A fitter who installs our flow sensor the wrong way round gets a negative reading. Mark the flow direction on its measuring tube, a translucent PFA cylinder 15 mm in diameter. There is 50 mm of free length beside the data label. The mark has to be understood at a glance from straight in front, without reading any text, and must survive splashes and acid vapour at up to 50 °C. It is applied by hand after calibration, on 2,000 sensors a year.

Direction without text means an arrow, and red shows up against the pale tube. I cut it from self-adhesive polyester film 0.1 mm thick, which follows the curve.

It is 18.5 mm long. The shaft is 4.8 mm wide and the head 7.2 mm. On a 15 mm tube, 7.2 mm covers 7.2 / 7.5 = 0.96 rad, or 55°, so the arrow faces the fitter and neither barb disappears round the side. Until the cables are uncoiled, their tie covers the last 3.4 mm of the shaft. The head's back corners are cut off square, 0.6 mm high, which leaves no sharp points there to lift. Film only clings to PFA, so it can still be peeled off on purpose.

The model, in CadQuery:

```python
"""Flow arrow."""

from math import sin
import cadquery as cq

TUBE_D = 15
WELD_Y = 32
FILM = 0.1
HALF_ARROW = [(2.4, -11), (2.4, -0.3), (3.6, -0.3), (3.6, 0.3), (0, 7.5)]
ARROW = HALF_ARROW + [(-x, y) for x, y in HALF_ARROW[-2::-1]]

r = (TUBE_D + FILM) / 2
film = (
    cq.Workplane("XZ")
    .circle(TUBE_D / 2 + FILM)
    .circle(TUBE_D / 2)
    .extrude(WELD_Y, both=True)
)
arrow = (
    cq.Workplane("XY")
    .polyline([(r * sin(x / r), y) for x, y in ARROW])
    .close()
    .extrude(TUBE_D)
    .intersect(film)
)

result = arrow
```
